One gearmotor in our robot has to stand off its deck, because a rigid coupling sits between its shaft and the rod that it drives. Design what goes between.

Heights count from the deck's top, on the rod's axis. The deck has a 50 mm bore there and four M5 threads on a 70 mm circle at 45 degrees. The 14 mm rod ends at 19 mm. The motor's shaft is 24 mm long; its flange is 60 mm square, with a 49.96 mm pilot 3 mm high and the same four holes. The coupling, 26 mm across, turns inside, from −6 to 38 mm.

Motor torque peaks at 23 N m. Rod and shaft must line up closely. Two other motors stand beside it, with their faces at x = 33.4 mm. Round the stand the place is dry and must stay so, but the deck's bore and threads open into a gear room with oil below, which the arm tips over as it moves; 400 a year.

Rod end plus shaft comes to 43 mm; 44 leaves the two shafts 1 mm apart. The outline repeats the motor's 60 mm square and so stays 3.4 mm clear of the neighbours.

Alignment rules the rest. A 49.92 mm spigot, 4 mm long, enters the deck, and a 50 mm recess, also 4 mm deep, takes the motor's pilot. Between them a 36 mm bore leaves 5 mm all round the coupling.

Four 5.5 mm holes run right through, so one set of long screws clamps motor and stand to the deck and no threads are needed here. At 35 mm radius the 23 N m load each screw place with 164 N, which friction carries.

Oil from the gear room gets into the bore when the arm tips. So both end faces are set with flange sealant, on a land at least 4.5 mm wide, and the screws with thread locker.

For 400 a year it is milled from a 6061-T6 block in two set-ups. A casting would need the same machining on both ends and a pattern besides.

The model, in CadQuery:

```python
"""Motor stand."""

import math
import cadquery as cq


def polar(radius, angle):
    return radius * math.cos(math.radians(angle)), radius * math.sin(math.radians(angle))


def circle_of(count, diameter, first=0):
    return [polar(diameter / 2, first + 360 * k / count) for k in range(count)]


PLAY = 0.04
LEAD_IN = 0.5
CLEAR = {3: 3.4, 4: 4.5, 5: 5.5, 6: 6.6, 8: 9, 10: 11, 12: 13.5, 16: 18}
GEARHEAD_PILOT = 50
GEARHEAD_SCREWS = circle_of(4, 70, 45)
MOTOR_STAND = 44


def motor_square(side, corner, height):
    round_bar = cq.Workplane("XY").circle(corner / 2).extrude(height)
    return cq.Workplane("XY").rect(side, side).extrude(height).intersect(round_bar)


shaft = (
    cq.Workplane("XY")
    .circle(GEARHEAD_PILOT / 2 - PLAY)
    .extrude(-4)
    .edges("<Z")
    .chamfer(LEAD_IN)
)

bore = (
    cq.Workplane("XZ")
    .polyline([
        (0, MOTOR_STAND),
        (GEARHEAD_PILOT / 2 + LEAD_IN, MOTOR_STAND),
        (GEARHEAD_PILOT / 2, MOTOR_STAND - LEAD_IN),
        (GEARHEAD_PILOT / 2, MOTOR_STAND - 4),
        (18 + LEAD_IN, MOTOR_STAND - 4),
        (18, MOTOR_STAND - 4 - LEAD_IN),
        (18, -4),
        (0, -4),
    ])
    .close()
    .revolve(360, (0, 0, 0), (0, 1, 0))
)

screw_holes = (
    cq.Workplane("XY")
    .pushPoints(GEARHEAD_SCREWS)
    .circle(CLEAR[5] / 2)
    .extrude(MOTOR_STAND)
)

stand = motor_square(60, 81, MOTOR_STAND).union(shaft).cut(bore).cut(screw_holes)

result = stand
```
